- Supports one of a shelf's four bearing points in a dry cabinet. Users move it by hand, without tools.
- Datum: the lower edge of a slot, on the upright's face.
- The upright is 1.21 mm sheet with slots 12 mm high and 3.4 mm wide, every 24 mm. Behind the sheet, 13.8 mm is free. Below the lower edge of the lowest slot, the upright ends after 20 mm and the bay's floor follows at 32.1 mm.
- The shelf's side hangs 32.4 mm from that face. It has a notch 7 mm wide and 7 mm deep in its lower edge; the notch's roof is 10 mm below the shelf's top. The shelf must stay centred between left and right clips.
- Nothing may stand above the shelf's top, since boxes can overhang.
- Load: 25 kg a shelf, so 62.5 N here, 33 mm from the upright.
- It must conduct static charge to the upright and bear dilute alcohol.
- 4,800 a year, handled with bare fingers.

A flat profile can do all of this: hook, heel, ledge and stop lie in one plane. So the clip is laser cut from 3.04 mm stainless 304, with no fold, and tumbled to take off the burrs.

- **Hook.** It is 11 mm high, passes the 12 mm slot and drops 4.5 mm behind the sheet. The load keeps it down; lifting frees it. The throat is 1.51 mm wide, for 1.21 mm sheet.
- **Heel.** It reaches 32 mm down, past the next slot, which ends at 24 mm, so it bears on solid metal. The hook then pulls with 62.5 × 33 / 32 = 64 N. In the lowest slot the clip bears on the upright's end instead, 20 mm down, and the pull is 62.5 × 33 / 20 = 103 N. There the heel clears the floor by only 0.1 mm; if it touches, the hook still holds.
- **Neck.** It is 6.5 mm high. With the pull at the slot's edge, 3.25 mm from its middle, and the weight up to 1.2 mm behind it, it sees (64 × 3.25 + 62.5 × 1.2) / 21.4 + 64 / 19.8 = 16 MPa, and in the lowest slot (103 × 3.25 + 62.5 × 1.2) / 21.4 + 103 / 19.8 = 24 MPa.
- **Ledge and step.** The ledge is 12 mm long and carries the notch's roof. The step behind it stands 1.5 mm from the shelf's side to centre it, and ends 2 mm below the shelf's top.

CAD program (CadQuery, mm):

```python
"""Shelf clip. The neck lies on the slot's lower edge at the origin, the heel bears below the next slot, and the step keeps the shelf in the middle."""

import cadquery as cq

T = 1.21
PITCH = 420
UPRIGHT_D = 15
SHELF_W = 324
CLIP_T, CLIP_LEDGE, CLIP_HEEL = 3.04, 2, 32
CLIP_X = (PITCH - T) / 2 - UPRIGHT_D

step, throat = CLIP_X - SHELF_W / 2 - 1.5, -T - 0.3
clip = (
    cq.Workplane("XY")
    .polyline([(0, 0), (0, -CLIP_HEEL), (5, -CLIP_HEEL), (step + 12, CLIP_LEDGE - 6), (step + 12, CLIP_LEDGE), (step, CLIP_LEDGE), (step, 10), (step - 8, 10), (step - 12, 6.5),
               (-6, 6.5), (-6, -4.5), (throat - 1, -4.5), (throat, -2), (throat, 0)])
    .close()
    .extrude(-CLIP_T)
    .edges("|Z")
    .filter(lambda e: e.Center().y > CLIP_LEDGE + 1 or e.Center().x > step + 1 or e.Center().x < -5)
    .fillet(1.5)
)

result = clip
```
